- First driving gear of a small reduction train, on the shaft of a brushed motor.
- Datum: end face of the motor's bush, z 0, on the shaft's axis, z away from the motor.
- Shaft: 1.0 mm, with a flat that leaves 0.85 mm, ending at z 1.3.
- Driven wheel: 22 teeth, module 0.2, 20 degrees, profile shift -0.2, centre distance 3.12 mm, teeth from z 1.75 to 2.75.
- A fixed stop faces the gear at z 4.1.
- The gear, already on the shaft, is put through a 3.7 mm hole.
- Torque 2.4 N mm at stall, a third of that running; up to 25,000 rpm, greased.
- Low noise and low cost matter. Quantity: 200,000 a year.

Nine teeth at module 0.2 have a root circle of only 1.34 mm. A 1.0 mm bore through them would leave 0.17 mm of wall, which a press fit could split. The shaft, though, ends below the wheel, so I split the jobs. A hub 2.2 mm across and 1.45 mm high grips the shaft, and the teeth stand above it on a solid core.

The blind bore is 0.02 mm tight and has a flat. The flat carries the torque; the press only takes up play, and the stop above keeps the gear from climbing.

A profile shift of 0.2 lessens undercut but does not avoid it: nine hobbed teeth would need 1 - 9 x sin²(20°) / 2 = 0.47, which would sharpen their tips. These are moulded, with radial flanks below the base circle, so no cutter thins their roots. At stall the tooth force is 2.4 / 0.9 = 2.67 N, or about 2.67 / (1.0 x 0.2 x 0.25) = 53 MPa in bending. That is near what moulded PA6 bears, and acceptable only for short stalls; in return it runs quietly at motor speed. The upper tooth ends are bevelled so that they slip into mesh.

CAD program (CadQuery, mm):

```python
"""Motor pinion. Its z 0 is the hub's underside, 0.05 above the bush's end face.

MOTOR_PINION_LEVEL and the constants that end in _TOP count from a level 0.6 above that face.
"""

import math
import cadquery as cq

DECK_T = 1.2
BREAK = 0.1
LEAD_IN = 0.3


class Gear:
    def __init__(
        self,
        module,
        teeth,
        shift,
        pressure_angle=25,  # a default; this gear has 20
        thinning=0.012,  # its share of the mesh's backlash, to which the bearings add their play
        addendum=1.0,
        dedendum=1.25,
    ):
        self.module = module
        self.teeth = teeth
        self.shift = shift
        self.pressure_angle = pressure_angle
        self.thinning = thinning
        self.addendum = addendum
        self.dedendum = dedendum

    @property
    def pitch_d(self):
        return self.module * self.teeth

    @property
    def tip_d(self):
        return self.pitch_d + 2 * self.module * (self.addendum + self.shift)

    @property
    def root_d(self):
        return self.pitch_d - 2 * self.module * (self.dedendum - self.shift)


MOULDED_SHIFT = 0.2
MOULDED_ROOT_R = 0.05
FINE_TEETH = {"pressure_angle": 20, "thinning": 0.025}
MOTOR_PINION = Gear(0.2, 9, MOULDED_SHIFT, addendum=0.975, dedendum=1.35, **FINE_TEETH)
END_PLAY = 0.05
PINION_PRESS = 0.02  # it only takes up play: a flat drives the motor pinion, and the fixed stop above keeps it down
MOTOR_PINION_TOP, MOTOR_HUB_D, MOTOR_HUB_TOP = 3.35, 2.2, 0.9
MOTOR_SHAFT_TOP = 0.7  # the shaft and its flat end in the pinion's hub, so that the teeth stand on a solid core
MOTOR_BUSH_H = 0.6
MOTOR_SHAFT_D = 1.0
MOTOR_SHAFT_FLAT = 0.85  # over the flat of its D-cut end
MOTOR_PINION_LEVEL = MOTOR_BUSH_H + END_PLAY - DECK_T


def polar(radius, angle):
    return radius * math.cos(angle), radius * math.sin(angle)


def gear_outline(gear, z):
    """Involute teeth, the first of them on +x."""
    pressure = math.radians(gear.pressure_angle)
    base, tip, root = gear.pitch_d / 2 * math.cos(pressure), gear.tip_d / 2, gear.root_d / 2
    middle, pitch = (base + tip) / 2, 2 * math.pi / gear.teeth
    at_base = (math.pi / 2 + 2 * gear.shift * math.tan(pressure) - gear.thinning / gear.module) / gear.teeth + math.tan(pressure) - pressure

    def half_tooth(radius):
        roll = math.acos(min(base / radius, 1))
        return at_base - math.tan(roll) + roll

    outline = cq.Workplane("XY", origin=(0, 0, z)).moveTo(*polar(root, -at_base))
    for k in range(gear.teeth):
        a = k * pitch
        outline = (
            outline.lineTo(*polar(base, a - at_base))
            .threePointArc(polar(middle, a - half_tooth(middle)), polar(tip, a - half_tooth(tip)))
            .threePointArc(polar(tip, a), polar(tip, a + half_tooth(tip)))
            .threePointArc(polar(middle, a + half_tooth(middle)), polar(base, a + at_base))
            .lineTo(*polar(root, a + at_base))
            .threePointArc(polar(root, a + pitch / 2), polar(root, a + pitch - at_base))
        )
    return outline.close()


def section(corners):
    """Half a section through the z axis, as (radius, z) corners."""
    return cq.Workplane("XZ").polyline(corners).close()


def d_shape(diameter, over_flat):
    """A circle with one flat, which faces +x."""
    radius = diameter / 2
    flat = over_flat - radius
    half = math.sqrt(radius**2 - flat**2)
    return cq.Workplane("XY").moveTo(flat, -half).threePointArc((-radius, 0), (flat, half)).close()


hub, top, bore = (z - MOTOR_PINION_LEVEL for z in (MOTOR_HUB_TOP, MOTOR_PINION_TOP, MOTOR_SHAFT_TOP))
tip = MOTOR_PINION.tip_d / 2
root = MOTOR_PINION.root_d / 2

teeth = (
    gear_outline(MOTOR_PINION, hub)
    .extrude(top - hub)
    .edges("|Z")
    .filter(lambda e: math.hypot(e.Center().x, e.Center().y) < root + 0.001)
    .fillet(MOULDED_ROOT_R)
)
lead_in = section([(tip - LEAD_IN, top), (tip + LEAD_IN, top - 2 * LEAD_IN), (tip + LEAD_IN, top)]).revolve(360, (0, 0), (0, 1))
shaft = d_shape(MOTOR_SHAFT_D - PINION_PRESS, MOTOR_SHAFT_FLAT - PINION_PRESS).extrude(bore)
mouth = section(
    [(0, 0), (MOTOR_SHAFT_D / 2 + BREAK, 0), (MOTOR_SHAFT_D / 2 - 2 * BREAK, 3 * BREAK), (0, 3 * BREAK)]
).revolve(360, (0, 0), (0, 1))

pinion = (
    teeth.cut(lead_in)
    .union(cq.Workplane("XY").circle(MOTOR_HUB_D / 2).extrude(hub))
    .cut(shaft)
    .cut(mouth)
)

result = pinion
```
